The hood shields the camera of a racing quadcopter and folds up for access. Datum: the nose screws' axis on the centre plane, y rearward, z up.

- Two M3 nose screws lock it at the datum. Two more form its hinge at y 35.4, z 24.0. All come in from the sides and reach to 2.15 mm from the centre plane.
- At both axes, round eyes of 2.5 mm radius stand on either side, with inner faces 18.1 mm apart. The closed hood must rest on the nose eyes with the holes in line.
- Rails run rearward from the hinge's eyes and fall at 28.5 degrees. A 1.5 mm deck plate lies on them; its underside is 2.5 mm over the hinge's axis, square to the rails, and its front edge 2.8 mm behind it, along them. The hood swings up 118.5 degrees, until its panel lies on that edge.
- Side plates lie against it, 28.3 mm apart. They must stay in place while the nose screws are out.
- The camera is 28 mm wide and 26 mm tall, and pivots at y 6.7, z 16.7. Its 14 mm lens tilts from 20 to 45 degrees upward.
- A hand pushes with 100 N on top, from the side or from the front.
- Needed each year: 1,000.

One curved band runs from the nose, round the camera, to the hinge. It needs tapped knuckles at both ends, so I mill it from 6061 billet and anodise it. I estimate 85 MPa under the 100 N push, still to be tested.

The middle panel is 21 mm wide and 3.2 mm thick. Toward the side plates it thins to 1.2 mm, which saves weight. The band is 28 mm wide, just inside the plates.

Both knuckles are 18 mm wide, for 0.05 mm of play at each eye, and give the screws 6.85 mm of thread. At the nose, hollow seats of 2.6 mm radius cup the eyes, so the closed hood finds its own place. A 2 mm peg on each side carries the side plate when its nose screw is out.

The lens window is 18 x 28 mm, centred on 32.5 degrees, with a raised rim. The top panel also has a vent slot and two tie holes.

The part in CadQuery (millimetres):

```python
"""Hood.

Drawn from the side: X is the brief's y, Y is its z, and Z runs across from the centre plane.
The brief's datum lies at X -34.7, Y 21.9.
"""

import math
import cadquery as cq

M3, M3_PITCH, M3_CLEAR = 3, 0.5, 3.2
MOUTH_D = M3_CLEAR  # a tapped mouth in a clamped face is no wider than the hole that faces it
LEAD_IN = 0.3
CORNER_R, BLEND_R = 1.2, 2
LEAD_SWEEP = 130  # the knuckles have a lead-in over the arc that goes in first
EYE_R, EYE_GAP = 2.5, 0.2
THREAD_L = 8  # from each face of a knuckle
RAIL_SLOPE = 28.5
CAMERA_W = 28  # between the mounting faces of a full-size FPV camera
CROWN, CROWN_R, NOSE_R = (-28.7, 37.9), 19, 16
BROW_ANGLE, NOSE_ANGLE, CHIN_ANGLE = 63.5, 160, 233
BROW_L, CHIN_L = 22.7, 7.7
HOOD_WALL = 1.2
PANEL_W, PANEL_H = 21, 2
COVE_R, RUN_OUT_R, LIP_L = 1.5, 3, 1
KNUCKLE_W, KNUCKLE_BLEND_R = 18, 1.5
SHOULDER_LEAN = 25  # the top shoulders clear the rails until the panel lies on the deck's edge
SEAT_R, SEAT_ANGLE, SEAT_SWEEP = 2.6, 125, 130  # the nose shoulders cup the nose eyes, so the shut hood rests with its holes in line
HEEL, HEEL_BLEND_R = [(0.5, -4), (-6, -3.3), (-10, -0.5)], 4.5  # a rib inside the chin for seats and pegs: along it from the pivot, and over the edge line
PEG_AT, PEG_D, PEG_L = (-4.9, -2), 2, 1.4  # a peg on each side of the heel carries the side plate when the nose screw is out
LENS_TILT, LENS_W, LENS_L = 32.5, 18, 28  # a 14 mm lens tilts from 15 to 50 degrees in it
RIM_H, RIM_BLEND_R, WINDOW_BEVEL = 1, 0.75, 0.4
VENT_AT, VENT_L, VENT_W = 7.5, 6.5, 3.5
TIE_X, HOOD_TIE_D = 7.3, 2


def step(point, length, angle):
    """The point that lies length away from point, at that angle."""
    return (point[0] + length * math.cos(math.radians(angle)), point[1] + length * math.sin(math.radians(angle)))


def tangent_point(centre, radius, point, side):
    """Where a line from point touches the circle."""
    toward = math.degrees(math.atan2(point[1] - centre[1], point[0] - centre[0]))
    return step(centre, radius, toward + side * math.degrees(math.acos(radius / math.dist(centre, point))))


def crossing_point(centre, radius, start, end):
    """Where a line from start, inside the circle, to end crosses it."""
    bx, by = start[0] - centre[0], start[1] - centre[1]
    dx, dy = end[0] - start[0], end[1] - start[1]
    a, b, c = dx * dx + dy * dy, bx * dx + by * dy, bx * bx + by * by - radius * radius
    t = (math.sqrt(b * b - a * c) - b) / a
    return (start[0] + t * dx, start[1] + t * dy)


def on_brow(length, height):
    """A point along the hood's brow, at that height over its edge line."""
    return step(step(CROWN, CROWN_R + height, BROW_ANGLE), length, BROW_ANGLE - 90)


def on_chin(length, height):
    """A point along the hood's chin, at that height over its edge line."""
    return step(step(NOSE, NOSE_R + height, CHIN_ANGLE), length, CHIN_ANGLE + 90)


NOSE = step(CROWN, CROWN_R - NOSE_R, NOSE_ANGLE)
NOSE_PIVOT = on_chin(CHIN_L, PANEL_H - EYE_R)
HOOD_PIVOT = on_brow(BROW_L, EYE_R - HOOD_WALL)
SHOULDER = EYE_R + EYE_GAP
SHOULDER_ANGLE = BROW_ANGLE + 90 + SHOULDER_LEAN
SEAT_CHORD = SEAT_R * math.cos(math.radians(SEAT_SWEEP / 2))
HOOD_SHOULDERS = [(HOOD_PIVOT, SHOULDER_ANGLE, SHOULDER), (NOSE_PIVOT, SEAT_ANGLE, SEAT_CHORD)]  # which way and how far each lies from its pivot
KNUCKLE_LEADS = [(HOOD_PIVOT, -RAIL_SLOPE), (NOSE_PIVOT, SEAT_ANGLE - 180)]
PEG = on_chin(CHIN_L + PEG_AT[0], PEG_AT[1])
RUN_OUT = SHOULDER + LIP_L + RUN_OUT_R
RIM_L = LENS_L + PANEL_W - LENS_W
SIDES = (1, -1)


def eye_lead_in(pivot, z, side, angle):
    """What a lead-in takes off a knuckle's face at z, which looks to that side, over an arc about that direction."""
    start = step((0, 0), 1, angle - LEAD_SWEEP / 2)
    plane = cq.Plane(origin=(*pivot, z), xDir=(*start, 0), normal=(side * start[1], -side * start[0], 0))
    return (
        cq.Workplane(plane)
        .polyline([(EYE_R - 2 * LEAD_IN, LEAD_IN), (EYE_R + LEAD_IN, -2 * LEAD_IN), (EYE_R + LEAD_IN, LEAD_IN)])
        .close()
        .revolve(LEAD_SWEEP, (0, 0), (0, side))
    )


def hood_line(height):
    """The points of the two arcs in the hood's edge line, raised by height, from brow to chin."""
    crown = [step(CROWN, CROWN_R + height, a) for a in (BROW_ANGLE, (BROW_ANGLE + NOSE_ANGLE) / 2, NOSE_ANGLE)]
    nose = [step(NOSE, NOSE_R + height, a) for a in ((NOSE_ANGLE + CHIN_ANGLE) / 2, CHIN_ANGLE)]
    return crown + nose


def hood_band(low, high, short=0):
    """A strip between two heights over the edge line; it ends in half rounds, so far short of the pivots."""
    brow, chin, middle, radius = BROW_L - short, CHIN_L - short, (low + high) / 2, (high - low) / 2
    under, over = hood_line(low), hood_line(high)
    return (
        cq.Workplane("XY")
        .moveTo(*on_brow(brow, low))
        .lineTo(*under[0])
        .threePointArc(under[1], under[2])
        .threePointArc(under[3], under[4])
        .lineTo(*on_chin(chin, low))
        .threePointArc(on_chin(chin + radius, middle), on_chin(chin, high))
        .lineTo(*over[4])
        .threePointArc(over[3], over[2])
        .threePointArc(over[1], over[0])
        .lineTo(*on_brow(brow, high))
        .threePointArc(on_brow(brow + radius, middle), on_brow(brow, low))
        .close()
    )


def hood_body():
    """The panel, the heel and both knuckles, at full width."""
    under, over = hood_line(-HOOD_WALL), hood_line(PANEL_H)
    horn, back, root = (on_chin(CHIN_L + length, height) for length, height in HEEL)
    root = crossing_point(NOSE, NOSE_R - HOOD_WALL, back, root)
    neck = on_brow(BROW_L - math.sqrt(EYE_R**2 - (PANEL_H + HOOD_WALL - EYE_R) ** 2), PANEL_H)
    body = (
        cq.Workplane("XY")
        .moveTo(*neck)
        .lineTo(*over[0])
        .threePointArc(over[1], over[2])
        .threePointArc(over[3], over[4])
        .lineTo(*on_chin(CHIN_L, PANEL_H))
        .threePointArc(on_chin(CHIN_L + EYE_R, PANEL_H - EYE_R), tangent_point(NOSE_PIVOT, EYE_R, horn, -1))
        .lineTo(*horn)
        .lineTo(*back)
        .lineTo(*root)
        .threePointArc(under[3], under[2])
        .threePointArc(under[1], under[0])
        .lineTo(*on_brow(BROW_L, -HOOD_WALL))
        .threePointArc(on_brow(BROW_L + EYE_R, EYE_R - HOOD_WALL), neck)
        .close()
        .extrude(CAMERA_W)
        .translate((0, 0, -CAMERA_W / 2))
    )
    for corner, radius in [(horn, CORNER_R), (back, BLEND_R), (neck, KNUCKLE_BLEND_R), (root, HEEL_BLEND_R)]:
        body = body.edges("|Z").edges(cq.selectors.NearestToPointSelector((*corner, 0))).fillet(radius)
    return body


def lens_plane():
    """Square to the camera's line of sight, with X up along the window."""
    return cq.Plane(origin=(*CROWN, 0), xDir=(*step((0, 0), 1, 90 - LENS_TILT), 0), normal=(*step((0, 0), 1, 180 - LENS_TILT), 0))


def brow_plane():
    """On the panel's flat top at the vent, with X across the hood."""
    return cq.Plane(origin=(*on_brow(BROW_L - VENT_AT, PANEL_H), 0), xDir=(0, 0, 1), normal=(*step((0, 0), 1, BROW_ANGLE), 0))


def on_window(edge, width, height):
    """Whether the edge runs round the lens window at that width, and at that height over the edge line."""
    middle = edge.positionAt(0.5)
    x, y, _ = lens_plane().toLocalCoords(middle).toTuple()
    across = math.hypot(max(abs(x) - (LENS_L - LENS_W) / 2, 0), y)
    angle = math.degrees(math.atan2(middle.y - CROWN[1], middle.x - CROWN[0])) % 360
    centre, radius = (CROWN, CROWN_R) if angle < NOSE_ANGLE else (NOSE, NOSE_R)
    return abs(across - width / 2) < 0.01 and abs(math.dist(centre, (middle.x, middle.y)) - radius - height) < 0.01


rim_band = hood_band(0, PANEL_H + RIM_H, RUN_OUT).extrude(CAMERA_W).translate((0, 0, -CAMERA_W / 2))
rim = cq.Workplane(lens_plane()).slot2D(RIM_L, PANEL_W).extrude(2 * CROWN_R).intersect(rim_band)

reliefs = (
    hood_band(0, 2 * RUN_OUT_R, RUN_OUT)
    .extrude(CAMERA_W / 2)
    .translate((0, 0, PANEL_W / 2))
    .faces("<Z")
    .edges()
    .fillet(COVE_R)
)
# room for the eyes at hinge and nose
for pivot, angle, distance in HOOD_SHOULDERS:
    shoulder = (
        cq.Workplane("XY")
        .box(2 * SHOULDER, 4 * SHOULDER, CAMERA_W / 2, centered=(True, True, False))
        .rotate((0, 0, 0), (0, 0, 1), angle)
        .translate((*step(pivot, distance - SHOULDER, angle), KNUCKLE_W / 2))
    )
    reliefs = reliefs.union(shoulder)
seat = cq.Workplane("XY", origin=(*NOSE_PIVOT, KNUCKLE_W / 2)).circle(SEAT_R).extrude(CAMERA_W / 2)
reliefs = reliefs.union(seat)

hood = hood_body().union(rim)
hood = hood.edges().filter(lambda edge: on_window(edge, PANEL_W, PANEL_H)).fillet(RIM_BLEND_R)
hood = hood.cut(reliefs).cut(reliefs.mirror("XY"))
for pivot, angle in KNUCKLE_LEADS:
    for side in SIDES:
        hood = hood.cut(eye_lead_in(pivot, side * KNUCKLE_W / 2, side, angle))

window = cq.Workplane(lens_plane()).workplane(offset=CROWN_R / 3).slot2D(LENS_L, LENS_W).extrude(CROWN_R)
hood = hood.cut(window)
hood = hood.edges().filter(lambda edge: on_window(edge, LENS_W, PANEL_H + RIM_H)).chamfer(WINDOW_BEVEL)

vent = (
    cq.Workplane(brow_plane())
    .slot2D(VENT_L, VENT_W)
    .pushPoints([(-TIE_X, 0), (TIE_X, 0)])
    .circle(HOOD_TIE_D / 2)
    .extrude(-PANEL_H - HOOD_WALL)
)
hood = hood.cut(vent)

peg = cq.Workplane("XY", origin=(*PEG, -CAMERA_W / 2 - PEG_L)).circle(PEG_D / 2).extrude(CAMERA_W + 2 * PEG_L)
hood = hood.union(peg).faces("<Z or >Z").edges().chamfer(LEAD_IN)

bores = (
    cq.Workplane("XY", origin=(0, 0, -CAMERA_W))
    .pushPoints([HOOD_PIVOT, NOSE_PIVOT])
    .circle((M3 - M3_PITCH) / 2)
    .extrude(2 * CAMERA_W)
)
hood = hood.cut(bores)
for pivot in (HOOD_PIVOT, NOSE_PIVOT):
    for side in SIDES:
        face = cq.Plane(origin=(*pivot, side * KNUCKLE_W / 2), xDir=(1, 0, 0), normal=(0, 0, side))
        hood = hood.copyWorkplane(cq.Workplane(face)).pushPoints([(0, 0)]).cskHole(M3, MOUTH_D, 90, depth=THREAD_L)

result = hood
```
